- Base of a benchtop chip-thinning machine; its stiffness keeps tool and sample in line.
- Datum, mm: x from the middle, y from the rear wall, z from the bench.
- Table rails, 310 × 15: x ±84, middle y 296, seats z 116.
- Ball screw brackets on z 86: M4 at x ±24.5, y 433/459; x ±23, y 181. Thrust 500 N, peak 1,100 N.
- Bridge on z 86, x ±145, y 48–136: M8 at x ±110, y 59/122; 8 mm dowels at x ±70, y 122.
- Cover posts: x ±211, y 100/500, M6 at z 42/66.
- Feet (M8, x ±190, y 67/541) and floor pan: z 24.
- Electrical trays on z 94, M5 at (125,155) (160,131) (191,310) (191,475) (−145,152) (−145,475) (−192,152) (−192,475).
- Drag chain: z 86, x −117, y 266–441.
- Limit switches on z 86: M3 at x 14, y 194/206 and 386/398.
- Earth screw on z 94: M4 at (168,70).
- Cable tie mounts on z 84: M3 at (−117,205) (−117,260) (−120,530) (−194,547) (180,547) (−88,547) (−48,250) (−48,345) (−48,440).
- Free room: y 45–575.
- Oil and slurry may spill on it.
- 30 a year.

The bed has to hold two rails, a screw and a bridge in fixed relation. The forces are modest, so stiffness decides. I choose grey iron, about 1.7 times as stiff as aluminium for the same section. Full-mould casting uses up a foam pattern with each pour, so 30 a year need no lasting pattern.

The casting is a box open below, with 9 mm walls and top. One lengthwise rib runs under each rail at x ±84, down to the sole. Cross ribs stand at y 136, 296 and 446; the first lies under the front edge of the bridge.

The rail seats stand 30 mm above the screw's pad (116 − 86). A 3 mm high shoulder beside the left rail sets it straight, and the right rail is then set to it.

Bridge and screw pads stand 2 mm proud, so the cutter leaves the rest of the top as cast. The casting is stress-relieved before milling, then painted with its pads masked.

The model, in CadQuery:

```python
"""Bed."""

import cadquery as cq

BOTH = (-1, 1)
PITCH = {3: 0.5, 4: 0.7, 5: 0.8, 6: 1, 8: 1.25, 10: 1.5}
PAN_Z = 22
PAN_T = 2
BED_W, BED_Y0, BED_Y1, BED_TOP, PAD_Z, CAST_WALL = 418, 48, 560, 84, 86, 9
BED_Z, BED_RIB_Y = PAN_Z + PAN_T, (136, 446)
FOOT_X = 190
FOOT_Y = (67, 541)
POST_X = 211
POST_W = 20
POST_Y = (100, 500)
NECK_W = 290
BRIDGE_FOOT_Y1 = 136
PAD_H = 2
CAST_R = 3
ROOM_R = 6
TRAY_Z = 94
AXIS_H = 22
NUT_H = 24
NUT_HOME = 20
THREAD_EXTRA = 44
RAIL_W = 15
RAIL_PITCH = 40
GUIDE_H = 16
RIB_H = AXIS_H + NUT_H - GUIDE_H
XY_TRAVEL = 170
XY_RAIL = 310
Y_GAUGE = 84
PLATE_T = 12
TABLE_Y = 381
CARRIAGE_HALF = Y_GAUGE + 18
MIDDLE_Y = TABLE_Y - XY_TRAVEL / 2
DRIVE_Y = TABLE_Y + NUT_HOME
CHAIN_X = -CARRIAGE_HALF - 15
RAIL_Z = PAD_Z + RIB_H


def block(x0, x1, y0, y1, z0, z1):
    middle = ((x0 + x1) / 2, (y0 + y1) / 2, (z0 + z1) / 2)
    return cq.Workplane("XY", origin=middle).box(abs(x1 - x0), abs(y1 - y0), abs(z1 - z0))


def oblong(x0, x1, y0, y1, z0, z1, radius):
    """A block with rounded upright edges."""
    return block(x0, x1, y0, y1, z0, z1).edges("|Z").fillet(radius)


def spots(z, points):
    return cq.Workplane("XY", origin=(0, 0, z)).pushPoints(points)


def drill(body, at, d, depth):
    return body.cut(at.circle(d / 2).extrude(-depth))


def tap(body, at, d, depth):
    """A thread, its core hole two pitches deeper; where the iron is thinner than that, it goes right through."""
    body = drill(body, at, d, depth)
    return drill(body, at, d - PITCH[d], depth + 2 * PITCH[d])


BRACKET_HOLES = [(s * 24.5, DRIVE_Y + y) for s in BOTH for y in (32, 58)]
END_HOLES = [(s * 23, DRIVE_Y - XY_TRAVEL - THREAD_EXTRA - 6) for s in BOTH]
SWITCH_HOLES = [(14, DRIVE_Y - z + s * 6) for z in (NUT_HOME - 11, NUT_HOME + XY_TRAVEL + 11) for s in BOTH]
RAIL_COUNT = (XY_RAIL - 12) // RAIL_PITCH + 1
RAIL_HOLES = [(s * Y_GAUGE, MIDDLE_Y + (k - (RAIL_COUNT - 1) / 2) * RAIL_PITCH) for s in BOTH for k in range(RAIL_COUNT)]

FEET = [(s * FOOT_X, y) for s in BOTH for y in FOOT_Y]
PAN_BOLTS = [(s * x, y) for s in BOTH for x, y in ((Y_GAUGE, BED_Y0 + 6), *((BED_W / 2 - 6, y) for y in BED_RIB_Y), (Y_GAUGE, BED_Y1 - 6))]  # where ribs meet the wall
BRIDGE_BOLTS = [(x, y) for x in (-110, 110) for y in (59, 122)]
BRIDGE_DOWELS = [(s * 70, 122) for s in BOTH]
POST_BOLT_Z = (42, 66)
CHAIN_HOLES = [(CHAIN_X, TABLE_Y - XY_TRAVEL / 2 - y) for y in (10, 20)]
POWER_TRAY_BOLTS = [(125, 155), (160, 131), (191, 310), (191, 475)]
CONTROL_TRAY_BOLTS = [(x, y) for x in (-145, -192) for y in (152, 475)]
BED_EARTH = (168, 70)
MOUNTS = [
    (CHAIN_X, 205), (CHAIN_X, 260),  # y chain lead and foot
    (-120, 530), (-194, 547), (180, 547), (-88, 547),  # bed front, corners and edge
    *((-48, y) for y in (250, 345, 440)),
]
LIFTING_HOLES = [(s * 175, y) for s in BOTH for y in (110, 505)]  # for M10 eye bolts

UNDERSIDE = cq.Plane(origin=(0, 0, BED_Z), xDir=(-1, 0, 0), normal=(0, 0, -1))
BED_THREADS = [
    (spots(RAIL_Z, RAIL_HOLES), 3, 8),
    (spots(PAD_Z, BRACKET_HOLES + END_HOLES), 4, PLATE_T + 2),
    (spots(PAD_Z, SWITCH_HOLES), 3, 7),
    (cq.Workplane(UNDERSIDE).pushPoints(FEET), 8, 22),
    (cq.Workplane(UNDERSIDE).pushPoints(PAN_BOLTS), 5, 12),
    (spots(PAD_Z, BRIDGE_BOLTS), 8, 16),
    (spots(BED_TOP, LIFTING_HOLES), 10, 27),
    *((cq.Workplane(cq.Plane(origin=(s * POST_X, 0, 0), xDir=(0, s, 0), normal=(s, 0, 0)))
       .pushPoints([(s * y, z) for y in POST_Y for z in POST_BOLT_Z]), 6, 14) for s in BOTH),
    (spots(TRAY_Z, POWER_TRAY_BOLTS + CONTROL_TRAY_BOLTS), 5, 11),
    (spots(PAD_Z, CHAIN_HOLES), 3, 7),
    (spots(BED_TOP, MOUNTS), 3, 7),
    (spots(TRAY_Z, [BED_EARTH]), 4, 8),
]
DOWEL_D = 7.98
DOWEL_DEPTH = 11
SHOULDER_H = 3


def bed_casting():
    """Ribbed and open below, with pads to be machined and two ribs for the Y rails."""
    half, ceiling = BED_W / 2, BED_TOP - CAST_WALL
    bed = oblong(-half, half, BED_Y0, BED_Y1, BED_Z, BED_TOP, 16).faces(">Z").edges().fillet(CAST_R)

    rooms = block(-half + CAST_WALL, half - CAST_WALL, BED_Y0 + CAST_WALL, BED_Y1 - CAST_WALL, BED_Z, ceiling)
    for x in (-Y_GAUGE, Y_GAUGE):
        rooms = rooms.cut(block(x - CAST_WALL / 2, x + CAST_WALL / 2, BED_Y0, BED_Y1, BED_Z, ceiling))
    for y in (BED_RIB_Y[0], MIDDLE_Y, BED_RIB_Y[1]):
        rooms = rooms.cut(block(-half, half, y - CAST_WALL / 2, y + CAST_WALL / 2, BED_Z, ceiling))
    rooms = rooms.cut(spots(BED_Z, FEET).rect(24, 24).extrude(ceiling - BED_Z))
    bed = bed.cut(rooms.edges("|Z").fillet(ROOM_R))
    bed = bed.edges(cq.selectors.BoxSelector((-half, BED_Y0, ceiling - 0.1), (half, BED_Y1, ceiling + 0.1))).fillet(ROOM_R)

    for x, y in BRIDGE_BOLTS + BRIDGE_DOWELS + LIFTING_HOLES:
        bed = bed.union(cq.Workplane(obj=cq.Solid.makeCone(9, 10.5, 18, cq.Vector(x, y, ceiling - 17))))
    bed = bed.union(spots(BED_TOP, POWER_TRAY_BOLTS + CONTROL_TRAY_BOLTS + [BED_EARTH]).circle(9).extrude(TRAY_Z - BED_TOP))

    # ribs for the rails
    for s in BOTH:
        x = s * Y_GAUGE
        bed = bed.union(oblong(x - 11, x + 11, MIDDLE_Y - XY_RAIL / 2 - 2, MIDDLE_Y + XY_RAIL / 2 + 2, BED_TOP, RAIL_Z, 4))
    # the datum edge against which the first rail of a pair is set
    bed = bed.union(block(-Y_GAUGE - 11, -Y_GAUGE - RAIL_W / 2, MIDDLE_Y - XY_RAIL / 2 + 4, MIDDLE_Y + XY_RAIL / 2 - 4, RAIL_Z, RAIL_Z + SHOULDER_H))

    # the roots of all that stands on the top face, but not its rim
    roots = cq.selectors.BoxSelector((-half + 14, BED_Y0 + 12, BED_TOP - 0.1), (half - 14, BED_Y1 - 10, BED_TOP + 0.1))
    bed = bed.edges(roots).fillet(CAST_R)

    bed = bed.union(block(-NECK_W / 2, NECK_W / 2, BED_Y0, BRIDGE_FOOT_Y1, BED_TOP - CAST_R, PAD_Z))
    bed = bed.union(oblong(-32, 32, MIDDLE_Y - 126, MIDDLE_Y + 190, BED_TOP, PAD_Z, 4))
    bed = bed.union(oblong(CHAIN_X - 13, CHAIN_X + 13, TABLE_Y - 115, TABLE_Y + 60, PAD_Z - PAD_H, PAD_Z, 4))
    for s in BOTH:
        for y in POST_Y:
            bed = bed.union(block(s * (half - 1), s * POST_X, y - POST_W / 2 - 2, y + POST_W / 2 + 2, POST_BOLT_Z[0] - 12, BED_TOP - 4))
    return bed


bed = bed_casting()
for thread in BED_THREADS:
    bed = tap(bed, *thread)
bed = drill(bed, spots(PAD_Z, BRIDGE_DOWELS), DOWEL_D, DOWEL_DEPTH)
bed = drill(bed, spots(PAD_Z, BRIDGE_DOWELS), 7.8, DOWEL_DEPTH + 1)

result = bed
```
